A bar along the inside of a child's shin carries a calf cuff and leans with the leg, hinged at the ankle on a walking trainer's pedal. All sizes are from the ankle's axis.
- Pivot: a plastic bush, 16 mm outside, is pressed into the bar. The bar runs between two flat faces 7 mm apart; the bush's flange takes 1 mm and a spring washer works in another 1 mm.
- Two fixed steel sleeves, 8 mm thick, cross that gap 20 mm ahead of the axis and 20 mm behind it. They must stop the bar at 15 degrees back and 50 forward.
- Cuff: two 6.5 mm sleeve nuts, 121 and 141 mm up.
- The calf pushes back with up to 150 N at the upper nut's height, 46 mm to the side of the bar.
- It lies against a child's leg, so no sharp corners. 300 a year.

The gap leaves 7 - 1 - 1 = 5 mm for the bar, so it is 5 mm 5052 sheet, laser-cut flat. The bush's seat is then reamed, and plugged while the bar is powder-coated, for the coat would close it by over 0.1 mm.

The stops shape the foot. Two curved slots, 8.4 mm wide on a 20 mm radius, let the sleeves pass through 65 degrees and catch them at both ends. Two slots share the load: 150 x 0.141 = 21 N m over 40 mm is about 530 N each, or 530/(8 x 5) = 13 MPa under a sleeve. A round foot of 29 mm radius leaves 4.8 mm of rim outside each slot. That rim is the part to load-test.

Above the foot the bar tapers toward 24 mm at the top, since the moment falls to nothing at the cuff. Just above the foot 17 N m acts on a 35 mm width, about 16 MPa. The cuff's offset also twists the bar there with 7 N m, about 27 MPa of shear. This twist does not fall toward the cuff: on the 27 mm width just below the lower nut it makes about 35 MPa, a third of the 110 MPa or so at which 5052-H32 yields in shear. A 15 mm radius blends foot and shank, and the top corners are rounded to 4 mm. The laser leaves the outline's edges square on both faces, and they could cut a child's skin: they are rounded to 1 mm all round before the bar is coated. That leaves 3 mm of flat edge between the two roundings, to guide the cutter.

The model, in CadQuery:

```python
"""Splint. A bar inside the shin, which carries the calf cuff and leans with the leg."""

from math import cos, degrees, radians, sin
import cadquery as cq

ANKLE_H = 34
CUFF_SCREW_H = (155, 175)
SPLINT_W = 38
SPLINT_TOP_W = 24
SPLINT_T = 5
SPLINT_H = 190
SPLINT_FOOT_R = 29
SPLINT_CORNER = 4
SPLINT_BLEND = 15
SPLINT_EDGE = 1  # rounded before coating, for the bar lies against a child's leg
SHIN_RANGE, SHIN_STOP_R, SHIN_STOP_D, SHIN_SLOT_W = (-15, 50), 20, 8, 8.4  # back and forward
ANKLE_BUSH = (14, 16, 22)
SLEEVE_NUT_HOLE = 6.8


def polar(r, angle):
    return r * cos(radians(angle)), r * sin(radians(angle))


def splint_blank():
    """About the ankle's pivot, with the heel at +x."""
    shank = [(SPLINT_W / 2, 0), (SPLINT_TOP_W / 2, SPLINT_H - ANKLE_H)]
    foot = cq.Workplane("XY").circle(SPLINT_FOOT_R).extrude(SPLINT_T)
    return (
        cq.Workplane("XY")
        .polyline([*shank, *[(-x, y) for x, y in reversed(shank)]])
        .close()
        .extrude(SPLINT_T)
        .edges("|Z and >Y")
        .fillet(SPLINT_CORNER)
        .union(foot)
        .edges("|Z")
        .filter(lambda e: 1 < e.Center().y < SPLINT_FOOT_R)
        .fillet(SPLINT_BLEND)
    )


def stop_slot(stop):
    play = degrees((SHIN_SLOT_W - SHIN_STOP_D) / 2 / SHIN_STOP_R)
    start, end = stop - SHIN_RANGE[1] + play, stop - SHIN_RANGE[0] - play
    middle = (start + end) / 2
    inner, outer = SHIN_STOP_R - SHIN_SLOT_W / 2, SHIN_STOP_R + SHIN_SLOT_W / 2
    return (
        cq.Workplane("XY")
        .moveTo(*polar(outer, start))
        .threePointArc(polar(outer, middle), polar(outer, end))
        .tangentArcPoint(polar(inner, end), relative=False)
        .threePointArc(polar(inner, middle), polar(inner, start))
        .tangentArcPoint(polar(outer, start), relative=False)
        .close()
        .extrude(SPLINT_T)
    )


splint = splint_blank().faces("|Z").edges().fillet(SPLINT_EDGE)
for stop in (0, 180):
    splint = splint.cut(stop_slot(stop))

result = (
    splint.faces(">Z")
    .workplane(origin=(0, 0, 0))
    .hole(ANKLE_BUSH[1])
    .faces(">Z")
    .workplane(origin=(0, 0, 0))
    .pushPoints([(0, h - ANKLE_H) for h in CUFF_SCREW_H])
    .hole(SLEEVE_NUT_HOLE)
)
```
